- A cable harness 8 mm thick, and 11 in its wrap, rubs past the face of a robot's elbow reducer each time the elbow bends. This part keeps it off the twelve screw heads there.
- Datum: reducer axis and the outer face of its flange.
- Flange: 84 outside, 7 thick, twelve M3 holes on a 74 circle. The threads behind it are 11 deep.
- Reducer body: 64 diameter, standing 12 out of the flange.
- The forearm's yoke turns 13 in front of the flange. It is a disc of 60 diameter with a neck 44 wide, and the harness runs beside the neck.
- The screws hold the reducer against 54 N m at peak and must stay tight.
- Indoors; the elbow is open in front, so splashes can reach it. Required: two a year.

A plain ring over the flange lets the screws sink below its face. It is 64.4 inside, 0.2 clear of the reducer's body, and 84 outside, flush with the flange.

At 5 mm thick it leaves 8 mm to the yoke's neck. That is too little for the wrapped harness, at 11, but the harness runs beside the neck and not under it. The countersunk heads lie wholly inside the ring. They are 6.7 wide in a ring 9.8 wide, so about 1.4 mm stays inside them and 1.6 outside. A 1 mm chamfer on the outer edge takes that to 0.6 at the face, but the harness meets no sharp corner.

M3 x 20 screws pass 5 mm of ring and 7 of flange and keep 8 mm of thread. Aluminium is enough, as the ring is only pressed. It is turned from tube in two chuckings, then drilled and countersunk on the mill.

The model, in build123d:

```python
"""Screw guard."""

import math
from build123d import *

LEAD_IN = 0.5
CLEAR = {2: 2.4, 2.5: 2.9, 3: 3.4, 4: 4.5, 5: 5.5, 6: 6.6, 8: 9}  # ISO 273
HOLLOW = {20: dict(od=95, ft=8, pcd=84, n=12, body=74, depth=25.5, top=19, length=51.5, bore=21, shaft=26, out=62, opcd=46, on=8, om=4, end=34, ipcd=27.5),
          17: dict(od=84, ft=7, pcd=74, n=12, body=64, depth=28.5, top=20, length=56.5, bore=19, shaft=24, out=54, opcd=40, on=12, om=3, end=32, ipcd=25.5),
          14: dict(od=74, ft=7, pcd=64, n=8, body=54, depth=26, top=19, length=52.5, bore=14, shaft=18, out=45, opcd=34, on=8, om=3, end=27, ipcd=20.5)}
SCREW_GUARD_T = 5
CUT = Mode.SUBTRACT
UP = (Align.CENTER, Align.CENTER, Align.MIN)
FLIP = Rot(180, 0, 0)


def polar(r, angle, centre=(0, 0)):
    return centre[0] + r * math.cos(math.radians(angle)), centre[1] + r * math.sin(math.radians(angle))


def ring(pcd, count, start=0, centre=(0, 0)):
    return [polar(pcd / 2, start + 360 * k / count, centre) for k in range(count)]


def disc(d, z0, z1, points=((0, 0),), mode=Mode.ADD, at=Pos()):
    with Locations(*[at * Pos(x, y, min(z0, z1)) for x, y in points]):
        Cylinder(d / 2, abs(z1 - z0), align=UP, mode=mode)


def holes(d, z0, z1, points=((0, 0),), at=Pos()):
    disc(d, z0, z1, points, CUT, at)


def mouth(d, z, way, points=((0, 0),), depth=LEAD_IN, at=Pos()):
    """A lead-in or countersink of 90 degrees on holes of diameter d that run from z toward way."""
    with Locations(*[at * Pos(x, y, z) * (Pos() if way > 0 else FLIP) for x, y in points]):
        Cone(d / 2 + depth, d / 2, depth, align=UP, mode=CUT)


def countersinks(m, z0, z1, points):
    """For ISO 10642 screws that go in at z0."""
    holes(CLEAR[m], z0, z1, points)
    mouth(CLEAR[m], z0, z1 - z0, points, (2.24 * m - CLEAR[m]) / 2)


def turned(*corners, at=Pos()):
    """Revolves an outline of (diameter, z), or (diameter, z, chamfer), about z."""
    points = [Vector(c[0] / 2, 0, c[1]) for c in corners]
    path = []
    for k, (corner, p) in enumerate(zip(corners, points)):
        path += [p + (q - p).normalized() * corner[2] for q in (points[k - 1], points[(k + 1) % len(points)])] if len(corner) > 2 else [p]
    add(at * Solid.revolve(Face(Wire.make_polygon(path)), 360, Axis.Z))


J3_FLANGE = ring(HOLLOW[17]["pcd"], HOLLOW[17]["n"])

u = HOLLOW[17]
with BuildPart() as guard:
    turned((u["body"] + 0.4, 0, LEAD_IN), (u["od"], 0), (u["od"], SCREW_GUARD_T, 1), (u["body"] + 0.4, SCREW_GUARD_T))
    countersinks(3, SCREW_GUARD_T, 0, J3_FLANGE)

result = guard.part
```
